This is the tray and undercarriage of a 16 g toy quadcopter. Floor is z = 0, origin under the rotor centre, camera toward −y; all mm.

- Board: underside at z 12.5; edge follows 4.5 radii round the motors and hollow sides of radius 16.5, waist 21.8.
- Motors: 6 x 12, upright at (±16, ±16), bottoms at z 6.9. Leads leave below and rise to the board 4.2 inward.
- Cell: 17.5 x 16 x 8.5, top at z 10.9, centred at y 0.4.
- Camera: axis z 12.5; 4.7 lens, face y −13.1; 5.2 square holder, y −10.35 to −8.15.
- Charge socket: mouth x −11.3, body 4.25 wide, hangs 3.4; ears hang 2.3, 8.45 across their pads.
- Upper shell: lugs 4.98 outward of motor axes, z 13.3 to 13.8, sloping back to the pod at 45° above that; pilots at (±10.75, ±10.75) for 1.2 x 6 screws from below.

Board lights must show through. Falls load the belly with 34 N. Tools open straight. 100,000 a year.

The shell must hold everything below the board, pass light and leave a straight-opening tool. White ABS, injection moulded, does all three.

The belly floor is 0.9 mm thick and 1.5 mm above the ground, which puts the cell's top at its given height. Each motor stands on a ledge in a cup, where three crush ribs bite 0.1 mm to stop it turning. The cup is open below for the leads, and a hood on its inner side guides them up to the board. Two prongs under each cup reach the floor.

A loop outside each pod catches its lug by 0.2 mm. Since it lies clear of the rim, its window forms from below without a side core. The screw heads bear on bridges 1.2 mm thick and sit inside recesses.

The camera's half-barrel and the socket's window both open at the rim. The window's sides lean 3°, because the mould shuts on itself there. Two small ribs steady the camera.

CAD program (CadQuery, mm):

```python
"""Lower shell."""

import math
import cadquery as cq

ARM = 16  # half the rotor square
REACH = ARM * math.sqrt(2)  # centre to rotor
WAIST, SIDE_R = 10.9, 16.5  # half width at the middle of a side; radius of the hollow sides
POD_R = 4.5
SEAM_LOW, BOARD_T = 12.5, 0.8  # the flight board's edge shows between the shells
SEAM_HIGH = SEAM_LOW + BOARD_T
WALL = 0.9
DRAFT, SHUT_DRAFT = 1, 3  # walls; sides of the charge socket's window, where the mould shuts on itself
PLAY, GAP = 0.05, 0.1  # on each side of a motor in its seats, and of the camera in its cradle
STACK = 0.2  # play where the sizes of two pieces add up
ROTORS = {"front left": (-45, -1, -10), "front right": (-135, 1, -51), "rear right": (135, -1, -11), "rear left": (45, 1, 47)}
CAP_Z = 20
CAP_T = 0.9
CATCH = 0.2
LUG_H = 0.5
KEEL_Z, KEEL_DRAFT, KEEL_R = 10.2, 12, 0.8  # underside of the arms, lean of their sides, edge between the two
BELLY_W, BELLY_Z, BELLY_CORNER, BELLY_EDGE = 20.2, 1.5, 1.2, 0.4
BOWL_R = 4.15  # pod at the arms' underside
CUP_Z, CUP_BORE = 5.5, 2.7
RIB_R, RIB_H, RIB_LEAD, RIB_CRUSH = 0.3, 2.4, 0.9, 0.1  # three crush ribs in each cup keep the motor from turning and rattling
CUP_R = 4.0
FOOT_ROOT, FOOT_TIP, FOOT_R = 3.6, 2.9, 0.6  # widths of a prong, radius at its corners
HOOD_L, HOOD_W, HOOD_R = 5.9, 4.2, 1.0  # cover over the motor leads, from the motor's axis inward
CHANNEL_L, CHANNEL_W = 5.0, 2.4  # way of the motor leads
LOOP_IN, LOOP_ANGLE, LOOP_WINDOW, LOOP_BLEND = 4.75, 100, 74, 0.5
LOOP_OUT = LOOP_IN + 1
LOOP_ROOT, LOOP_KNEE, LOOP_LEAD, LOOP_CORNER = 10.1, 10.8, 0.45, 0.8
NOTCH_Z, NOTCH_ANGLE = 11.3, 116  # the pod's rim drops behind the loop, which frees its legs
BAR_LOW = SEAM_HIGH + LUG_H + CATCH  # the bar rests on the lug's 45 degree ramp, so a pull opens it
BAR_TOP = BAR_LOW + 1.2
GATE_D = 1.2  # dimple under the belly where the sprue is cut off
PIP_D, PIP_H, PIP_AT = 1.2, 0.2, 11  # a pip marks each anticlockwise blade, and the belly's corner at its arm
SCREW_AT = 15.2  # from the centre, along the arm
HEAD_H = 1.0
SCREW_Z = KEEL_Z + HEAD_H + 0.1  # where the head bears
CLEAR_D, RECESS_D, BRIDGE_L = 1.4, 2.6, 3.6
LENS_D = 4.7
LENS_Y = -13.1
BARREL_TIP, BARREL_ROOT, BARREL_EDGE = 3.35, 3.45, 0.4  # radii of the surround
BROW_W, BROW_Y, BROW_Z, CHIN_Z = 7.2, -11.3, 16.5, 8.9  # the block that the surround stands on
HOLDER_W, HOLDER_L = 5.2, 2.2
HOLDER_Y = BROW_Y + WALL + PLAY
CHEEK_Y, CHEEK_LEAD, CHEEK_CRUSH = WALL - BELLY_W / 2, 0.3, 0.05  # two cheeks in the lower shell steady the holder by a crush rib each
MOTOR_D = 6
MOTOR_L = 12
SEAT_Z = CAP_Z - CAP_T  # underside of the cap
MOTOR_Z = SEAT_Z - STACK  # the motor's front face
LEDGE_Z = MOTOR_Z - MOTOR_L
SOCKET_W = 4.25
SOCKET_H = 3.4
EAR_H = 2.3
EAR_PADS = 8.45
CELL_Z = BELLY_Z + WALL


def lean(height, angle=DRAFT):
    return height * math.tan(math.radians(angle))


def spun(angle, x, z=0):
    """A place at (x, 0, z), turned about the z axis."""
    return cq.Location((0, 0, 0), (0, 0, 1), angle) * cq.Location((x, 0, z))


def on_arms(distance, z=0):
    """A place on each arm, with its x pointing outward."""
    return [spun(way, distance, z) for way, _, _ in ROTORS.values()]


def on_sides():
    """The centre of each hollow side, with its x pointing at the body."""
    return [spun(way, -WAIST - SIDE_R) for way in (0, 90, 180, 270)]


def copies(body, places):
    """The same body at each of these places."""
    return cq.Workplane(obj=cq.Compound.makeCompound([body.val().moved(place) for place in places]))


def turned(profile, rounds=(), arc=360):
    """A profile of (radius, z) revolved about z, evenly to both sides of +x; rounds: (corner, radius)."""
    sketch = cq.Sketch().polygon([*profile, profile[0]])
    for corner, radius in rounds:
        nearest = cq.selectors.NearestToPointSelector((*profile[corner], 0))
        sketch = sketch.reset().vertices(nearest).fillet(radius)
    return (
        cq.Workplane("XZ")
        .placeSketch(sketch)
        .revolve(arc, (0, 0), (0, 1))
        .rotate((0, 0, 0), (0, 0, 1), -arc / 2 if arc < 360 else 180)
    )


def drafted(length, width, z0, z1, corner=0, at=(0, 0), taper=DRAFT):
    """A block of these sizes at z0 that narrows toward z1."""
    plane = cq.Plane(origin=(*at, z0), xDir=(1, 0, 0), normal=(0, 0, z1 - z0))
    block = cq.Workplane(plane).rect(length, width).extrude(abs(z1 - z0), taper=taper)
    if corner:
        block = block.edges().filter(lambda e: e.BoundingBox().zlen > 0.1).fillet(corner)
    return block


def crush_rib(foot):
    """An upright rib with a pointed top."""
    return turned([(0, foot), (RIB_R, foot), (RIB_R, foot + RIB_H - RIB_LEAD), (0.05, foot + RIB_H), (0, foot + RIB_H)])


def surround(up):
    """Half of the barrel round the lens, and the block that it stands on."""
    sketch = (
        cq.Sketch()
        .polygon([(0, LENS_Y), (BARREL_TIP, LENS_Y), (BARREL_ROOT, BROW_Y + 0.3), (0, BROW_Y + 0.3), (0, LENS_Y)])
        .vertices(cq.selectors.NearestToPointSelector((BARREL_TIP, LENS_Y, 0)))
        .fillet(BARREL_EDGE)
    )
    nose = cq.Workplane("XY", origin=(0, 0, SEAM_LOW)).placeSketch(sketch).revolve(180, (0, 0), (0, -up))
    block = drafted(BROW_W, 4, SEAM_LOW, BROW_Z if up > 0 else CHIN_Z, at=(0, BROW_Y + 2))
    return nose.union(block.edges().filter(lambda e: abs(e.Center().z - SEAM_LOW) > 0.1).fillet(0.3))


def cradle(up):
    """Room for the camera's lens and holder in one shell."""
    deep = HOLDER_W / 2 + GAP
    return (
        cq.Workplane("XZ", origin=(0, LENS_Y, SEAM_LOW))
        .circle(LENS_D / 2 + GAP)
        .extrude(-4)
        .union(drafted(HOLDER_W + 2 * GAP + 0.1, 4, SEAM_LOW - up, SEAM_LOW + up * deep, at=(0, HOLDER_Y - GAP + 2), taper=0.6))
    )


def keel(wall):
    """The X under the flight board; with a wall, the room in it."""
    floor, top = KEEL_Z + wall, SEAM_LOW + wall
    foot, rim = (SIDE_R + wall + lean(SEAM_LOW - z, KEEL_DRAFT) for z in (floor, top + 1))
    side = turned([(0, floor - 1), (foot + 1.2, floor - 1), (foot + 1.2, floor), (foot, floor), (rim, top + 1), (0, top + 1)], [(3, 0.3 if wall else KEEL_R)])
    return (
        cq.Workplane("XY", origin=(0, 0, floor))
        .circle(REACH - 1)
        .extrude(top - floor)
        .cut(copies(side, on_sides()))
    )


def loop():
    """The latch that rises from a pod's tip; its bar springs over the upper shell's lug."""
    inner, lead = LOOP_IN + lean(BAR_TOP - LOOP_LEAD - SEAM_LOW), CATCH + GAP
    profile = [(CUP_R, LOOP_ROOT), (LOOP_OUT - 0.25, LOOP_KNEE), (LOOP_OUT, BAR_LOW), (LOOP_OUT - 0.03, BAR_TOP), (inner + lead, BAR_TOP), (inner, BAR_TOP - LOOP_LEAD), (LOOP_IN - lean(SEAM_LOW - NOTCH_Z), NOTCH_Z), (CUP_R, NOTCH_Z)]
    outline, window = (turned([(3, KEEL_Z - 1), (7, KEEL_Z - 1), (7, top), (3, top)], arc=arc) for top, arc in ((BAR_TOP + GAP, LOOP_ANGLE), (BAR_LOW, LOOP_WINDOW)))
    shoulders = "%LINE and >Z"
    return (
        turned(profile, [(1, 0.5), (3, 0.3), (6, LOOP_BLEND)], LOOP_ANGLE + 10)
        .intersect(outline.edges(shoulders).fillet(LOOP_CORNER))
        .cut(window.edges(shoulders).fillet(LOOP_CORNER / 2))
    )


def notch():
    """The gap in a pod's rim behind its loop."""
    return turned([(1, NOTCH_Z), (LOOP_IN - lean(SEAM_LOW - NOTCH_Z), NOTCH_Z), (LOOP_IN, SEAM_LOW), (1, SEAM_LOW)], arc=NOTCH_ANGLE)


def lower_pod():
    """A motor cup with its two prongs, the hood of its leads and its loop; x points outward."""
    toe = CUP_R - lean(KEEL_Z)
    cup = (
        cq.Workplane("XZ")
        .moveTo(POD_R, SEAM_LOW)
        .threePointArc(((POD_R + BOWL_R) / 2 + 0.07, (SEAM_LOW + KEEL_Z - 0.2) / 2), (BOWL_R, KEEL_Z - 0.2))
        .lineTo(CUP_R, KEEL_Z - 0.4)
        .lineTo(toe, 0)
        .lineTo(0, 0)
        .lineTo(0, SEAM_LOW)
        .close()
        .revolve(360, (0, 0), (0, 1))
    )
    prong = (
        cq.Sketch()
        .polygon([(-FOOT_TIP / 2, 0), (FOOT_TIP / 2, 0), (FOOT_ROOT / 2, CUP_Z), (6, CUP_Z), (6, 14), (-6, 14), (-6, CUP_Z), (-FOOT_ROOT / 2, CUP_Z), (-FOOT_TIP / 2, 0)])
        .vertices(cq.selectors.BoxSelector((-5, -1, -1), (5, CUP_Z + 1, 1)))
        .fillet(FOOT_R)
    )
    hood = drafted(HOOD_L, HOOD_W, KEEL_Z + WALL, LEDGE_Z, HOOD_R, (-HOOD_L / 2, 0))
    pod = (
        cup.intersect(cq.Workplane("XZ").placeSketch(prong).extrude(6, both=True))
        .union(hood.edges("<Z").fillet(0.4))
        .cut(turned([(0, -1), (CUP_BORE + lean(LEDGE_Z + 1) - 0.1, -1), (CUP_BORE - 0.1, LEDGE_Z), (0, LEDGE_Z)]))
        .cut(drafted(CHANNEL_L, CHANNEL_W + 2 * lean(2), LEDGE_Z - 2, LEDGE_Z, at=(-CHANNEL_L / 2, 0)))
        .cut(notch())
        .union(loop())
    )

    def is_root(edge):
        """Whether an edge is an upright one between a leg of the loop and the pod."""
        x, y, z = edge.Center().toTuple()
        return edge.BoundingBox().zlen > 0.6 and x > 1 and abs(y) > 1 and LOOP_ROOT < z < NOTCH_Z and math.hypot(x, y) < POD_R

    return pod.edges().filter(is_root).fillet(LOOP_BLEND)


def lower_skin():
    belly = drafted(BELLY_W, BELLY_W, KEEL_Z + WALL, BELLY_Z, BELLY_CORNER)
    recess = turned([(0, KEEL_Z - 1), (RECESS_D / 2 + lean(SCREW_Z - KEEL_Z + 1), KEEL_Z - 1), (RECESS_D / 2, SCREW_Z), (CLEAR_D / 2, SCREW_Z), (CLEAR_D / 2, SEAM_LOW), (0, SEAM_LOW)])
    pip = turned([(0, -PIP_H), (PIP_D / 2 - PIP_H, -PIP_H), (PIP_D / 2, 0), (0, 0)])
    return (
        keel(0)
        .union(belly.edges("<Z").fillet(BELLY_EDGE))
        .union(surround(-1))
        .union(copies(lower_pod(), on_arms(REACH)))
        .cut(copies(recess, on_arms(SCREW_AT)))
        .union(copies(pip, [place for place, (_, hand, _) in zip(on_arms(PIP_AT, BELLY_Z), ROTORS.values()) if hand > 0]))
    )


def lower_room():
    """The hollow of the lower shell, with its screw bridges, seats and openings."""
    seat, top, hold = MOTOR_D / 2 + PLAY, SEAM_LOW + WALL, BELLY_W - 2 * WALL + 2 * lean(1)
    pod = turned([(0, LEDGE_Z), (seat, LEDGE_Z), (seat + lean(KEEL_Z - LEDGE_Z), KEEL_Z), (POD_R - WALL, SEAM_LOW), (POD_R - WALL, top), (0, top)])
    bay = drafted(hold, hold, KEEL_Z + WALL + 1, CELL_Z, 0.5)
    channel = drafted(CHANNEL_L, CHANNEL_W + 2 * lean(top - LEDGE_Z), top, LEDGE_Z, 0.3, (-CHANNEL_L / 2, 0))
    in_cups = [arm * spun(way, MOTOR_D / 2 - RIB_CRUSH + RIB_R) for arm in on_arms(REACH) for way in (0, 120, 240)]
    on_cheeks = [cq.Location((side * (HOLDER_W / 2 + RIB_R - CHEEK_CRUSH), (HOLDER_Y + CHEEK_Y) / 2, 0)) for side in (-1, 1)]
    room = (
        keel(WALL)
        .cut(copies(drafted(BRIDGE_L, 9, KEEL_Z, SEAM_LOW), on_arms(SCREW_AT)))
        .cut(drafted(BROW_W, 2, KEEL_Z, SEAM_LOW, at=(0, CHEEK_Y - 1 - GAP)))
        .union(bay.edges("<Z").fillet(0.4))
        .union(copies(pod, on_arms(REACH)))
        .union(copies(channel, on_arms(REACH)))
        .cut(copies(crush_rib(LEDGE_Z), in_cups))
        .union(cradle(-1))
        .union(drafted(HOLDER_W + 2 * (GAP + CHEEK_LEAD), 2 * HOLDER_L, SEAM_LOW, SEAM_LOW - 2 * CHEEK_LEAD, at=(0, HOLDER_Y - GAP - CHEEK_LEAD + HOLDER_L), taper=30))
        .cut(copies(crush_rib(SEAM_LOW - HOLDER_W / 2 - 2 * GAP), on_cheeks))
    )
    for width, height in ((EAR_PADS, EAR_H), (SOCKET_W, SOCKET_H)):
        sill = SEAM_LOW - height - STACK
        room = room.union(drafted(5, width + 2 * (STACK + lean(top - sill, SHUT_DRAFT)), top, sill, at=(-WAIST + 0.5, 0), taper=SHUT_DRAFT))
    return room


gate = turned([(0, BELLY_Z), (GATE_D / 2, BELLY_Z), (0, BELLY_Z + lean(GATE_D / 2, 31))])

result = lower_skin().cut(lower_room()).cut(gate)
```
